- Closes the service opening in the floor of a robot's hollow base, from below.
- Datum: the base's vertical axis and the plane on which the base stands.
- The floor is a ring with a 470 mm opening. Its underside is 12 mm above the standing plane and has eight M6 threads on a 496 mm circle.
- The cover is taken out downward by one person, through a 540 mm round hole in the stand.
- Spent grease drips onto it and should come away with it. A sagging cable harness may rest up to 10 kg on it.
- Screw heads must stay above the standing plane.
- 100 a year.

A flat disc is enough: it catches grease, carries a few kilograms and comes off with eight screws. It is laser cut from 3 mm DC01 sheet and painted.

The 520 mm diameter overlaps the opening by 25 mm all round and still passes the stand's hole with 10 mm to spare on each side. The holes are 6.6 mm, on the 496 mm circle.

With 100 N at its middle the disc sags about 0.6 mm. It weighs 5 kg, but with 10 kg of harness on it one person would have 15 kg overhead, too much for one hand while the other turns a screw. So a small jack goes under its middle before the last two screws come out, and lowers it with whatever lies on it. The jack also lifts it back, and holds it until the first two are in again. Sheet and M6 heads together take 9 of the 12 mm of height.

The rim is broken by 0.5 mm on both sides, because it is handled by its edge.

The part in CadQuery (millimetres):

```python
"""Base cover. z = 0 is its underside, 9 mm above the plane on which the base stands; its top lies against the floor."""

import cadquery as cq

CLEAR = {3: 3.4, 4: 4.5, 5: 5.5, 6: 6.6, 8: 9, 10: 11, 12: 13.5, 16: 17.5, 20: 22}

EDGE_BREAK = 0.5
BASE_COVER_D, BASE_COVER_T = 520, 3
BASE_COVER_SCREWS_D, BASE_COVER_SCREWS_COUNT = 496, 8

result = (
    cq.Workplane("XY")
    .circle(BASE_COVER_D / 2)
    .extrude(BASE_COVER_T)
    .faces("|Z")
    .edges()
    .chamfer(EDGE_BREAK)
    .faces(">Z")
    .workplane(origin=(0, 0, 0))
    .polarArray(BASE_COVER_SCREWS_D / 2, 0, 360, BASE_COVER_SCREWS_COUNT)
    .hole(CLEAR[6])
)
```
